In an air unit for 1.0 MPa, this body carries 1,800 L/min of free air from left to right between G1/2 ends, which 20° wedges 16.4 mm high grip in front and behind, and lets oil drip into it; we make 100,000 a year. Taking port axis and mid-length as zero (x along the flow, y to the rear), a sight dome M18x1 sits at x 7.3 over a 10.8 mm drip nozzle standing at height 6.6, and an M10x1 fill plug at (−12.4, −17.5) opens to the oil bowl. On the left end a spacer seals with a 22 x 2 mm O-ring and enters two corner holes with 3.7 mm pegs, at y and height both −11.35 and both 11.35. From below, a plate with a gasket is held by M3 screws at (−3.5, −12.2), (−13.5, 12) and (14.8, 12); it brings a rubber flap 12 wide, at x −12.7 to −11.2 and up to height 5.7, an air valve at (−17.2, 0) and an oil valve at (10.2, 7.5), while the bowl seals in a 56 mm bore and hangs on six lugs 61.6 across that bear at height −31 with 2,460 N.

The passage decides the layout. A 10 mm throat has 78.5 mm², about 55 m/s at 0.6 MPa, fast enough to carry drops away. The flap needs room to swing, so a chamber of 12.5 x 17 mm is cored across the throat from below, and the drip hole enters just downstream of it.

I die-cast A380, with the ports on slides and all chambers and risers drawn straight down or up; the end faces, throat, bowl seat, threads and small holes are machined. One cored riser and a 2.5 mm drilling take oil from its valve to the well under the dome. A second 2.5 mm hole, upstream of the flap, feeds inlet pressure to the air valve. This difference across the flap is what lifts the oil.

The fill hole runs beside the air passage, through its own boss, so oil can be poured in without meeting the flow. The underside is flat at −16 for the gasket.

CAD program (build123d, mm):

```python
"""Lubricator body."""

from functools import cache
from math import radians, tan
from build123d import *

BODY_L = 75
BLOCK = 30
COLLAR_D, COLLAR_TOP, COLLAR_BOTTOM = 66.5, -12, -34.5
SEAL_D, LEAD_IN, CEILING = 56, 0.75, -16  # the bowl's seal bore
LEDGE_Z, LEDGE_D, GROOVE_D, GROOVE_H, LUGS, GAP_W, STOP_GAP = -31, 57.6, 62, 4.5, 6, 11.6, 17.8  # bayonet
PORT_D = 20.96
PORT_DRILL = 19
PORT_THREAD = 14.5
PORT_DEPTH = 17.5
POCKET_W, POCKET_H, POCKET_DEPTH, POCKET_EDGE, WEDGE = 3.5, 17, 2, 3, 20
CORNER, CORNER_D = 11.35, 4  # cored holes in the end faces, which also take the spacer's pegs
CORING = [(x, y) for x in (-20.5, 20.5) for y in (-10.3, 10.3)]
STOCK, MOUTH = 0.5, 0.25  # machining stock; chamfer beyond a thread's major diameter
BOSS_Z = -25
DOME_X = 7.3
DOME_Z = 17.5
DOME_BOSS = 24.6
DOME_THREAD = 18
FILL_AT = (-12.4, -17.5)
FILL_Z = 15.5
FILL_BOSS = 16.5
FILL_THREAD = 10
PLUG_D = 15.5
PLUG_L = 11.5
WELL_Z = 9
NOZZLE_Z = 6.6
NOZZLE_D = 11
THROAT_D = 10
FLAP_ROOM_X = -6.75
FLAP_ROOM = (12.5, 17)
RISERS = [(9.1, 6.5), (0, -7.5), (-9.1, 6.5)]  # y and top of three cored holes; the oil rises in the first
HOLDER_SCREWS = [(-3.5, -12.2), (-13.5, 12), (14.8, 12)]
AIR_AT = (-17.2, 0)
AIR_HOLE, OIL_HOLE = (AIR_AT[0], 1.4), (DOME_X, 8.3)  # off the balls' axes, so that they stay open
CUT = Mode.SUBTRACT


def slope(degrees):
    return tan(radians(degrees))


def spin(*points, on=Plane.XY, mode=Mode.ADD):
    """Revolves an outline of (radius, height) or (radius, height, corner radius) about the plane's normal."""
    with BuildSketch(Plane.XZ) as outline:
        Polygon(*[p[:2] for p in points], align=None)
        for r, z, corner in (p for p in points if len(p) == 3):
            fillet(outline.vertices().sort_by_distance((r, z, 0))[0], corner)
    add(on.location * Solid.revolve(outline.sketch.face(), 360, Axis.Z), mode=mode)


def rod(d, start, end, draft=0, at=(0, 0), on=Plane.XY, mode=Mode.ADD):
    """A round of diameter d at start, which narrows toward end by its draft."""
    spin((0, start), (d / 2, start), (d / 2 - abs(end - start) * slope(draft), end), (0, end), on=Plane(on.from_local_coords(at), on.x_dir, on.z_dir), mode=mode)


def drill(d, depth, on):
    """A drilled hole with its point, into the face that the plane lies on."""
    spin((0, 1), (d / 2, 1), (d / 2, -depth), (0, -depth - d / 2 / slope(59)), on=on, mode=CUT)


def bore(d, depth, on):
    """A thread or a seal's bore with the chamfer at its mouth, into the face that the plane lies on."""
    spin((0, 0), (d / 2 + MOUTH, 0), (d / 2, -MOUTH), (d / 2, -depth), (0, -depth), on=on, mode=CUT)


def facing(origin, normal):
    return Plane(origin, z_dir=normal)


def both_sides(out):
    """Upright planes in front and behind, facing outward."""
    return Plane.XZ.offset(out), Plane.XZ.rotated((0, 0, 180)).offset(out)


@cache
def make_head():
    """The casting's outer form: port block, bowl collar, bayonet gaps, wedge pockets and flow arrow."""
    half, side = BLOCK / 2, BLOCK / 2 * (1 - slope(1))
    with BuildPart() as head:
        with BuildSketch(Plane.YZ):
            Polygon((0, half), (-half + 1, side), (-half, side - 1), (-half, 1 - side), (-half + 1, -side), (0, -half),
                    (half - 1, -side), (half, 1 - side), (half, side - 1), (half - 1, side), align=None)
        extrude(amount=BODY_L / 2 + STOCK, both=True)
        chamfer(head.edges().group_by(Axis.X)[0] + head.edges().group_by(Axis.X)[-1], 0.8 + STOCK)
        rim = COLLAR_BOTTOM - STOCK
        spin((0, rim), (COLLAR_D / 2, rim), (COLLAR_D / 2, COLLAR_TOP - 0.6, 2), (0, COLLAR_TOP + 1.2))
        rod(SEAL_D - 0.6, rim, CEILING, 1, mode=CUT)
        with BuildSketch(Plane.XY.offset(rim)):
            with PolarLocations(SEAL_D / 2, LUGS, 30):
                Rectangle(10, GAP_W + 0.2)
            with Locations((0, SEAL_D / 2)):  # a stop between two of the bowl's lugs swings in this wider gap
                Rectangle(STOP_GAP, 10)
            Circle(GROOVE_D / 2 + 0.3, mode=Mode.INTERSECT)
        extrude(amount=LEDGE_Z + 1 - rim, taper=2, mode=CUT)
        with BuildSketch(*both_sides(half)):
            with GridLocations(BODY_L - 2 * POCKET_EDGE - POCKET_W, 0, 2, 1):
                Rectangle(POCKET_W, POCKET_H)
        extrude(amount=-POCKET_DEPTH, taper=WEDGE, mode=CUT)
        with BuildSketch(Plane.XY.offset(CEILING)):  # coring beside the ports
            with Locations(CORING):
                Rectangle(6, 4)
        extrude(amount=7, taper=4, mode=CUT)
        with BuildSketch(Plane.XY.offset(half - 0.5)):
            Polygon((-33.5, -2.8), (-26.5, 0), (-33.5, 2.8), align=None)
        extrude(amount=1.1)
    return head.part


def core_corners(way, front, rear):
    """Four cored holes in one end face; front and rear are the depths of the upper two."""
    for y, z, depth in ((-CORNER, CORNER, front), (CORNER, CORNER, rear), (-CORNER, -CORNER, 10), (CORNER, -CORNER, 10)):
        rod(CORNER_D, way * (BODY_L / 2 + STOCK), way * (BODY_L / 2 - depth), 1.3, at=(y, z), on=Plane.YZ, mode=CUT)


def machine_head(inlet=(PORT_THREAD, PORT_DEPTH)):
    """Machines the end faces, G1/2 ports, seal bore and bayonet groove."""
    for way, tapped, drilled in ((-1, *inlet), (1, PORT_THREAD, PORT_DEPTH)):
        end = facing((way * BODY_L / 2, 0, 0), (way, 0, 0))
        rod(2 * BLOCK, 0, 2, on=end, mode=CUT)
        rod(PORT_DRILL, 0, -drilled, on=end, mode=CUT)
        bore(PORT_D, tapped, end)
    rod(COLLAR_D + 2, COLLAR_BOTTOM, COLLAR_BOTTOM - 1, mode=CUT)
    mouth = LEDGE_Z + GROOVE_H
    spin((0, COLLAR_BOTTOM), (LEDGE_D / 2 + LEAD_IN, COLLAR_BOTTOM), (LEDGE_D / 2, COLLAR_BOTTOM + LEAD_IN / slope(30)), (LEDGE_D / 2, LEDGE_Z),
         (GROOVE_D / 2, LEDGE_Z), (GROOVE_D / 2, mouth), (SEAL_D / 2 + LEAD_IN, mouth), (SEAL_D / 2, mouth + LEAD_IN / slope(30)),
         (SEAL_D / 2, CEILING), (19, CEILING), (19, BOSS_Z - 1), (0, BOSS_Z - 1), mode=CUT)


def make_lubricator_casting():
    with BuildPart() as casting:
        add(make_head())
        rod(DOME_BOSS, BLOCK / 2 - 1, DOME_Z + STOCK, at=(DOME_X, 0))
        with BuildSketch(Plane.XY.offset(CEILING + 2)):  # fill boss
            with Locations(FILL_AT):
                Circle(FILL_BOSS / 2)
                Polygon((-FILL_BOSS / 2 + 0.1, -1.2), (FILL_BOSS / 2 - 0.1, -1.2), (FILL_BOSS / 2 + 0.6, 4), (-FILL_BOSS / 2 - 0.6, 4), align=None)
        extrude(amount=BLOCK / 2 - 0.5 - CEILING - 2)
        rod(PLUG_D, BLOCK / 2 - 1, FILL_Z + STOCK, 5, at=FILL_AT)
        rod(FILL_THREAD - 1.4, FILL_Z + STOCK, 0, 1.5, at=FILL_AT, mode=CUT)
        rod(FILL_THREAD - 1.4, CEILING, 0, 1.5, at=FILL_AT, mode=CUT)
        rod(DOME_THREAD - 1.6, DOME_Z + STOCK, WELL_Z + STOCK, 2, at=(DOME_X, 0), mode=CUT)
        with BuildSketch(Plane.XY.offset(CEILING)):  # the flap's chamber
            with Locations((FLAP_ROOM_X, 0)):
                RectangleRounded(*FLAP_ROOM, 1.5)
        extrude(amount=23.3, taper=1.5, mode=CUT)
        for y, top in RISERS:
            rod(5.8, CEILING, top, 1.5, at=(DOME_X, y), mode=CUT)
        core_corners(-1, 19, 20)
        core_corners(1, 20, 20)
        with BuildPart(mode=CUT):  # port cores; the outlet's passes under the dome
            for way, depth in ((-1, 22.5), (1, 25.5)):
                rod(PORT_DRILL - 0.4, STOCK, -depth, 1.2, on=facing((way * BODY_L / 2, 0, 0), (way, 0, 0)))
            with BuildSketch(Plane.XZ):
                Polygon((11, 5), (15, 5.3), (20, 10), (11, 10), align=None)
            extrude(amount=10, both=True, mode=CUT)
            rod(THROAT_D - 0.5, 13, 2.5, 1.5, on=Plane.YZ)
    return casting.part


with BuildPart() as body:
    add(make_lubricator_casting())
    machine_head()
    rod(THROAT_D, -BODY_L / 2, BODY_L / 2, on=Plane.YZ, mode=CUT)
    dome, fill = Plane.XY.shift_origin((DOME_X, 0, 0)), Plane.XY.shift_origin((*FILL_AT, 0))
    rod(DOME_BOSS + 1, DOME_Z, DOME_Z + 1, on=dome, mode=CUT)
    rod(DOME_THREAD + 2.5, DOME_Z, DOME_Z - 0.8, on=dome, mode=CUT)  # O-ring seat
    bore(DOME_THREAD, DOME_Z - 0.8 - WELL_Z - 1.5, dome.offset(DOME_Z - 0.8))
    rod(DOME_THREAD - 1, DOME_Z, WELL_Z, on=dome, mode=CUT)
    bore(NOZZLE_D, WELL_Z - NOZZLE_Z, dome.offset(WELL_Z))  # the nozzle's seat
    rod(3, WELL_Z, 0, on=dome, mode=CUT)  # drip hole
    rod(FILL_BOSS + 6, FILL_Z, FILL_Z + 1, on=fill, mode=CUT)
    rod(FILL_THREAD + 3.8, FILL_Z, FILL_Z - 1.2, on=fill, mode=CUT)  # O-ring seat
    bore(FILL_THREAD, PLUG_L + 0.8, fill.offset(FILL_Z - 1.2))
    rod(FILL_THREAD - 1, FILL_Z, CEILING, on=fill, mode=CUT)
    drill(2.5, WELL_Z + 0.5 - CEILING, facing((*OIL_HOLE, CEILING), (0, 0, -1)))
    drill(2.5, 9, facing((*AIR_HOLE, CEILING), (0, 0, -1)))
    for at in HOLDER_SCREWS:
        drill(2.5, 9, facing((*at, CEILING), (0, 0, -1)))
        rod(3, CEILING, CEILING + 7.5, at=at, mode=CUT)

result = body.part
```
